Your part is half the wall of an open washing tank: the rear side and the left side. The other half closes the tank at two opposite corners. Inside, the tank measures 750 mm left to right and 850 mm front to rear. Each line has five tanks, and we build four lines a year, so 20 pieces.

Heights are from the wall's lower edge. The floor falls 1° toward the front: its underside is welded in at 23 mm along the rear side, and on the left side it drops from there to 9 mm at the front, with 16 mm midway. The rim is at 1,070 mm, and a 30 mm square rib is welded round the outside, centred at 559 mm. About 72 L/min must leave over all four sides evenly, even if the tank stands slightly out of level.

On the 750 mm side, basket hangers of 6 mm plate hook over the wall 125 mm either side of its middle. They rest 20 mm below the rim and must not wander sideways. The liquid is alkaline, at 60 °C.

Two sides in one folded piece leave only two upright welds in the whole tank. The bend has a 4 mm inside radius, which is also easier to keep clean than a welded corner.

The sheet is 3 mm stainless 316, for the hot alkaline liquid. The hardest-worked panel lies between floor and rib, about 528 mm high. Held at its edges, it sees 0.47 x 0.0076 MPa x 528² / 3² = 110 MPa. That is about half the yield strength.

The rim is cut into notches 20 mm deep at 50 mm pitch, 14 on the short side and 16 on the long one. Sixty notches round the tank pass 1.2 L/min each. Because they narrow downward, a small tilt shifts less flow to one side than a straight edge would.

Each notch is 40 mm wide at the top and 7 mm at its root. The pitch puts notches exactly 125 mm either side of the middle, where the 6 mm hangers drop in and are held sideways.

The part in FreeCAD (millimetres):

```python
"""Tank rear. z is measured up from the workshop floor, so the wall's lower edge lies at z = 756."""

import FreeCAD as App
import Part
from FreeCAD import Vector

BEND_RADIUS = {1.5: 2.5, 2: 2.5, 3: 4}  # inside radius for each sheet thickness
Z = Vector(0, 0, 1)
TANK_W, TANK_L, TANK_H, TANK_T = 750, 850, 1070, 3
STAND_Z = 750
TANK_FOOT_T = 6
TANK_Z = STAND_Z + TANK_FOOT_T
RIM = TANK_Z + TANK_H
WEIR_PITCH, WEIR_W, WEIR_D, WEIR_ROOT = 50, 40, 20, 7


def fold(path, t, w0, w1):
    """Sheet t thick to the left of a path on a plane, with the brake's radius at each corner, from w0 to w1 along the normal."""
    points = [Vector(x, y, w0) for x, y in path]
    lefts = [Z.cross(b - a).normalize() for a, b in zip(points, points[1:])]
    pairs = list(zip([lefts[0], *lefts], [*lefts, lefts[-1]]))
    inner = [p + (a + b) * (t / (1 + a.dot(b))) for p, (a, b) in zip(points, pairs)]
    section = Part.Face(Part.makePolygon([*points, *inner[::-1], points[0]]))
    sheet = section.extrude(Z * (w1 - w0))
    for p, q, (a, b) in zip(points[1:-1], inner[1:-1], pairs[1:-1]):
        hollow, round_side = (q, p) if a.cross(b).z > 0 else (p, q)
        for corner, radius in ((hollow, BEND_RADIUS[t]), (round_side, BEND_RADIUS[t] + t)):
            middle = corner + Z * ((w1 - w0) / 2)
            edges = [e for e in sheet.Edges if e.CenterOfMass.distanceToPoint(middle) < 0.01]
            sheet = sheet.makeFillet(radius, edges)
    return sheet


WALL_X, WALL_Y = TANK_W / 2 + TANK_T, TANK_L / 2 + TANK_T


def half_wall(top):
    """The front and the right wall in one; turned round, the rear and the left."""
    return fold([(-WALL_X, -WALL_Y), (WALL_X, -WALL_Y), (WALL_X, TANK_L / 2)], TANK_T, TANK_Z, top)


def weir_teeth():
    notches = []
    for origin, along, normal, count in (
        (Vector(0, -TANK_L / 2, RIM), Vector(1, 0, 0), Vector(0, -1, 0), 14),
        (Vector(TANK_W / 2, 0, RIM), Vector(0, 1, 0), Vector(1, 0, 0), 16),
    ):
        outline = [(-WEIR_W / 2, 0), (-WEIR_ROOT / 2, -WEIR_D), (WEIR_ROOT / 2, -WEIR_D), (WEIR_W / 2, 0)]
        points = [origin + along * u + Z * v for u, v in outline]
        notch = Part.Face(Part.makePolygon([*points, points[0]])).extrude(normal * TANK_T)
        for i in range(count):
            notches.append(notch.translated(along * ((i - (count - 1) / 2) * WEIR_PITCH)))
    return notches


wall = half_wall(RIM).cut(weir_teeth())

result = wall.removeSplitter()
Part.show(result)
```
